I need the fixed inner half of an air swivel at the front of a hose reel. Datum is the axle's front shoulder, 20 mm in diameter, with an M12 x 1.25 spigot 15 mm long in front of it. Your part screws on with 35 N m. It also keeps a loose washer, 21 mm bore, on the axle.

A turning body runs on it: bore 20 mm, length 24 mm, middle at 26.2 mm from the datum, where its side port is. The bore has a 21.6 mm recess that ramps back to full bore 5.9 mm either side of the middle; the plain bore ends at 10.8 mm. Air at 20 bar, 400 l/min free flow at 7 bar, enters from the front through a G 1/4 male stud up to 12 mm long. Pressure mustn't push the body off, yet it has to come off with hand tools for new seals while your part stays tight. -20 to +60 °C, 20,000 a year.

The core is nut, bearing and air pipe in one, turned from 25.4 mm hexagon brass C360 and nickel plated. The hexagon stays as bar over the first 14 mm, where it overlaps the washer's bore and takes a spanner, also when the supply stud is tightened. It ends 0.2 mm short of the body.

In front, the 19.94 mm journal carries two 16 x 2 O-rings, 7.5 mm either side of the port, on plain bore. The 16.7 mm grooves squeeze them by 17.5%. Both seal on one diameter, so pressure gives no thrust. A circlip groove in front of the body keeps it on, and the body slides off once the clip is out.

Air passes from the G 1/4 thread, cut 15.5 mm deep for the 12 mm stud, through a 6 mm cross hole open at both ends. An 8 mm wide groove then feeds the port at any angle. The M12 thread is 17 mm deep, so the core seats on the shoulder before the spigot bottoms.

CAD program (CadQuery, mm):

```python
"""Swivel core."""

import cadquery as cq
import math

DRILL_POINT = 0.18
SPIGOT_D = 12
CORE_D, CORE_AF, CORE_HEX, CORE_L, CHAMBER_D, CHAMBER_W, CROSS_HOLE = 19.94, 25.4, 14, 46, 17, 8, 6
CORE_DRILL, CORE_DRILL_DEPTH, CORE_TAP_DEPTH = 10.8, 19, 17
SWIVEL_D = 30
SWIVEL_L = 24
SWIVEL_PLAY = 0.2
PORT_AT = CORE_HEX + SWIVEL_PLAY + SWIVEL_L / 2
SEAL_GROOVE_D, SEAL_GROOVE_W, SEALS_AT = 16.7, 2.65, (PORT_AT - 7.5, PORT_AT + 7.5)  # for O-rings 16 x 2
CLIP_GROOVE_D, CLIP_GROOVE_W, CLIP_AT = 19, 1.3, PORT_AT + SWIVEL_L / 2 + SWIVEL_PLAY  # DIN 471 20 x 1.2; without it the body pulls off to the front
PIPE_D = 13.157
PIPE_DRILL = 11.8
INLET_TAP_DEPTH, INLET_DEPTH = 15.5, 20  # for a 12 mm stud


def turned(corners):
    """A solid of revolution about z through corners (r, z)."""
    return cq.Workplane("XZ").polyline(corners).close().revolve(360, (0, 0, 0), (0, 1, 0))


def hex_chamfer(af):
    """The 30 degree chamfer over a hexagon's corners, as (diameter, z)."""
    return [(0.98 * af, 0), (1.18 * af, -0.1 * af * math.tan(math.radians(30)))]


def hexagon(af, z0, z1):
    return cq.Workplane("XY", origin=(0, 0, z0)).polygon(6, af / math.cos(math.radians(30))).extrude(z1 - z0)


def hex_bar(af, z0, z1):
    """A chamfered hexagon from z0 to z1."""
    edge = hex_chamfer(af)
    return hexagon(af, z0, z1).intersect(
        turned([(0, z0), *[(x / 2, z0 - z) for x, z in edge], *[(x / 2, z1 + z) for x, z in edge[::-1]], (0, z1)])
    )


def tube(d, bore, length):
    return cq.Workplane("XY").circle(d / 2).circle(bore / 2).extrude(length)


def drilled(d, depth, top):
    """A blind hole down from z = top, with the drill's point."""
    return turned([(0, top), (d / 2, top), (d / 2, top - depth), (0, top - depth - DRILL_POINT * d)])


CORE_GROOVES = [(CLIP_GROOVE_D, CLIP_AT, CLIP_GROOVE_W), (CHAMBER_D, PORT_AT - CHAMBER_W / 2, CHAMBER_W),
                *[(SEAL_GROOVE_D, at - SEAL_GROOVE_W / 2, SEAL_GROOVE_W) for at in SEALS_AT]]

core = (
    hex_bar(CORE_AF, 0, CORE_HEX)
    .union(cq.Workplane("XY").circle(CORE_D / 2).extrude(CORE_L))
    .faces(">Z").edges().chamfer(0.4)
)
for d, z, width in CORE_GROOVES:
    core = core.cut(tube(SWIVEL_D, d, width).translate((0, 0, z)))

core = (
    core
    .cut(drilled(CORE_DRILL, CORE_DRILL_DEPTH, 0).rotate((0, 0, 0), (1, 0, 0), 180))
    .cut(cq.Workplane("XY").circle(SPIGOT_D / 2).extrude(CORE_TAP_DEPTH))
    .cut(drilled(PIPE_DRILL, INLET_DEPTH, CORE_L))
    .cut(cq.Workplane("XY", origin=(0, 0, CORE_L)).circle(PIPE_D / 2).extrude(-INLET_TAP_DEPTH))
    .cut(cq.Workplane("XZ", origin=(0, 0, PORT_AT)).circle(CROSS_HOLE / 2).extrude(SWIVEL_D / 2, both=True))
)

result = core
```
